- **Job:** closes the round opening over a swivelling caster in a mobile robot's iron chassis, and carries a servo drive on top.
- **Datum:** the opening's centre, on the seat's plane; x across, y rearward, mm.
- **Below:** the opening's wall is 115 across outside and ends 1 under the seat. Three bosses, 12 across, with M5 threads 14 deep, stand at (±34, -48) and (0, 59). The caster's mount rises to about 3 under the seat, so nothing may hang down more than 2.
- **Above:** a drive, 66 x 60 x 60 and 480 g, with M4 screws at (±39, -12). On one of the two lids a fuse holder also sits, with M4 screws at (±31, 34).
- **Heat:** the drive cools partly through its base.
- **Surroundings:** dry and indoors, with shaking from floor joints.
- **Number:** 2,000 a year, the same for both sides.

A flat plate does all of this. I cut it by laser from 8 mm aluminium 6061-T6 and drill it; no face needs milling, because it stands on three points.

Aluminium spreads the drive's heat over the whole lid. Only the three bosses pass it on to the iron, so the drive's temperature has to be tested. The 8 mm also give the M4 screws 7 mm of thread, with no nuts to reach from below, where the caster moves.

The outline is 116 wide and 124 long, with its corners rounded by 8. It covers the wall of the opening at the sides, and runs out to a point round the rear boss. Three 5.5 mm holes take the M5 screws. Both lids have all four M4 threads, so one part serves left and right, and the fuse holder's pair stays empty on one.

CAD program (build123d, mm):

```python
"""Drive lid. Shuts a rear caster's collar, and leads a servo drive's heat into the chassis.."""

from build123d import *

LID_T, LID_SCREWS, LID_EDGE = 8, [(34, -48), (-34, -48), (0, 59)], [(42, -56), (58, -18), (58, 20), (36, 50), (8, 68)]
DRIVE_AT, DRIVE_HOLES = (0, -12), 78  # on a lid
FUSE_AT, FUSE_HOLES = (0, 34), 62  # on the left lid
CLEAR = {3: 3.4, 4: 4.5, 5: 5.5, 6: 6.6, 8: 9, 10: 11}


def closed(half):
    """A symmetric outline from its right half."""
    return half + [(-x, y) for x, y in half[::-1]]


def pair(at, dx=0, dy=0):
    return [(at[0] + s * dx / 2, at[1] + s * dy / 2) for s in (-1, 1)]


def level(points, z):
    return [(x, y, z) for x, y in points]


def hole(d, depth, lead=0):
    """A hole down from each present place, with a lead-in chamfer or countersink."""
    add(turned([(0, 0), (d / 2 + lead, 0), *[(d / 2, -lead)] * bool(lead), (d / 2, -depth), (0, -depth)]), mode=Mode.SUBTRACT)


def rounded(points, r):
    with BuildSketch() as outline:
        Polygon(*points, align=None)
        fillet(outline.vertices(), r)
    return outline.sketch.face()


def turned(profile):
    """The solid of a half section [(radius, z), ...] about the z axis."""
    return Solid.revolve(Face(Wire.make_polygon([(r, 0, z) for r, z in profile])), 360, Axis.Z)


LID_TAPS = pair(DRIVE_AT, dx=DRIVE_HOLES) + pair(FUSE_AT, dx=FUSE_HOLES)


def lid_outline():
    return rounded(closed(LID_EDGE), 8)


with BuildPart() as p:
    extrude(lid_outline(), LID_T, dir=(0, 0, 1))
    for d, places in ((CLEAR[5], LID_SCREWS), (4, LID_TAPS)):
        with Locations(*level(places, LID_T)):
            hole(d, LID_T)

result = p.part
```
